A soft arm is a row of bellows sections; your disc joins two of them. We need 2,100 a year. Datum: its mid-plane and axis.

- Three bellows from each side, with folds 31 mm across, meet at the mid-plane, 27 mm out at 60, 180 and 300°. Their necks are 22 mm across and end in beads 24.4 mm across and 1.2 mm thick, which must seal face to face at 170 kPa and come apart for service.
- Three 1.2 mm ropes pass 35 mm out at 0, 120 and 240°.
- Coils 16 mm across pass 23.5 mm out at 0 and 240°.
- A central spine part needs a round-ended slot, 22.1 x 8.1 mm, 5 mm deep, its length along 0 to 180°.
- Two sleeve lips, each 1 mm thick with 41.6 mm inner radius, meet at the mid-plane and must be held.

Discs are 40.6 mm apart, close to 26.6 mm when straight, and tilt 22.5° to each other, toward 180°, when stowed. They must stop the bend soon after that.

At 2,100 a year, with this many holes, the disc is moulded in PA6. A 1.5 mm web joins 5 mm high rings round the bellows seats, rope eyes and slot, which keeps it light.

The bead grooves undercut their bores, so they are milled afterwards. Each is 24.6 mm across and 2 mm high in all. Two 1.2 mm beads are squeezed there by 17%, face to face, and snap out again. The 0.5 mm chamfers only take off the bores' sharp edges: they open to 23.3 mm, less than the beads, so each bead is pressed in one side first.

Rope eyes are 2.5 mm and the coil openings 17 mm; a third opening keeps the disc symmetrical. Six ramped tabs on each side, to 42.5 mm radius, overlap the sleeve lips by 0.9 mm. They alternate between the sides, so the mould opens without slides.

Six ribs a side, which reach 12.2 mm from the mid-plane, are the bend stops. Facing pairs leave 26.6 - 24.4 = 2.2 mm when the arm is drawn in straight, and meet at 25° of bend toward 180°, which is midway between two ribs, and at 22 to 23° toward a rib.

The model, in build123d:

```python
"""Spacer disc."""

import math
from build123d import *

LIP_SEAT = 0.9
TENDON_R = 35
TENDON_ANGLES = (0, 120, 240)
TENDON_HOLE = 2.5
COLUMN_R, COLUMN_ANGLES = 27, (60, 180, 300)  # the three bellows on each side
CUFF_D, CUFF = 22, 2.5
BEAD_D = 24.4
BEAD_SEAT = 1
SEAT_D, GROOVE_D, LEAD_IN = CUFF_D + 0.3, BEAD_D + 0.2, 0.5
DISC_D, DISC_WALL, TAB_R, TAB_ARC = 83, 1.5, 42.5, 14  # tabs on a disc's rim hold the lips of the sleeve
STOP_R, STOP, STOP_H, STOP_ANGLES = 38.4, (6, 3), 12.2, range(30, 360, 60)  # ribs on the discs meet when a section has bent a little further than when stowed
COIL_AT = 23.5
COIL_WAY = 17
YOKE_SEAT = (22, 8)
GLUE_PLAY = 0.1
DRAFT = 1
FOOTED = (Align.CENTER, Align.CENTER, Align.MIN)
CUT = Mode.SUBTRACT


def polar(r, angle):
    return r * math.cos(math.radians(angle)), r * math.sin(math.radians(angle))


def ring(r, angles):
    return [polar(r, a) for a in angles]


def boss(d, z0, z1, at=((0, 0),), mode=Mode.ADD):
    with Locations(*[(x, y, z0) for x, y in at]):
        Cylinder(d / 2, z1 - z0, align=FOOTED, mode=mode)


def bore(d, z0, z1, at=((0, 0),)):
    boss(d, z0, z1, at, CUT)


def lead_in(d, z, at=((0, 0),), size=LEAD_IN, up=True):
    """Chamfers the mouths of holes that open upward, or downward."""
    with Locations(*[Location((x, y, z), (0 if up else 180, 0, 0)) for x, y in at]):
        Cone(d / 2, d / 2 + size, size, align=(Align.CENTER, Align.CENTER, Align.MAX), mode=CUT)


def spin(points, mode=Mode.ADD):
    """Revolves a half section of (radius, height) about z."""
    revolve(Face(Wire.make_polygon([(r, 0, z) for r, z in points])), Axis.Z, mode=mode)


COLUMNS, TENDONS = ring(COLUMN_R, COLUMN_ANGLES), ring(TENDON_R, TENDON_ANGLES)
TAB_ANGLES = {1: STOP_ANGLES, -1: range(0, 360, 60)}  # toward the base, and toward the tip


def rim_sector(section, angle):
    """A length of a disc's rim, as long as a tab, about that angle."""
    with BuildPart() as part:
        revolve(Rot(0, 0, angle - TAB_ARC / 2) * Face(Wire.make_polygon([(r, 0, z) for r, z in section])), Axis.Z, TAB_ARC)
    return part.part


def stop_outline():
    with BuildSketch() as sketch:
        with PolarLocations(STOP_R, len(STOP_ANGLES), start_angle=STOP_ANGLES[0]):
            Rectangle(*STOP)
    return sketch.sketch


def yoke_seat(grow=GLUE_PLAY):
    with BuildSketch() as sketch:
        SlotOverall(*[size + grow for size in YOKE_SEAT])
    return sketch.sketch


def spacer_blank():
    """A spacer disc as it leaves the mould, about the plane in which the beads meet."""
    r = DISC_D / 2
    with BuildPart() as part:
        half = [(0, DISC_WALL / 2), (r - DISC_WALL, DISC_WALL / 2), (r - DISC_WALL, CUFF), (r - LEAD_IN, CUFF), (r, CUFF - LEAD_IN)]
        spin(half + [(x, -z) for x, z in half[::-1]])
        boss(GROOVE_D + 2 * DISC_WALL, -CUFF, CUFF, COLUMNS)
        boss(TENDON_HOLE + 2 * DISC_WALL, -CUFF, CUFF, TENDONS)
        extrude(yoke_seat(2 * DISC_WALL), CUFF, both=True)
        for side, angles in TAB_ANGLES.items():  # ramped tabs, on the two sides by turns
            extrude(stop_outline(), STOP_H, dir=(0, 0, side), taper=DRAFT / 2)
            section = [(r - 0.8, side * LIP_SEAT), (TAB_R, side * LIP_SEAT), (TAB_R, side * (LIP_SEAT + 0.6)), (r - 0.8, side * CUFF)]
            add([rim_sector(section, a) for a in angles])
        extrude(yoke_seat(), CUFF, both=True, mode=CUT)
        bore(COIL_WAY, -CUFF, CUFF, ring(COIL_AT, TENDON_ANGLES))
        for d, places in ((SEAT_D, COLUMNS), (TENDON_HOLE, TENDONS)):
            bore(d, -CUFF, CUFF, places)
            lead_in(d, CUFF, places)
            lead_in(d, -CUFF, places, up=False)
    return part.part


with BuildPart() as part:
    add(spacer_blank())
    bore(GROOVE_D, -BEAD_SEAT, BEAD_SEAT, COLUMNS)

result = part.part
```
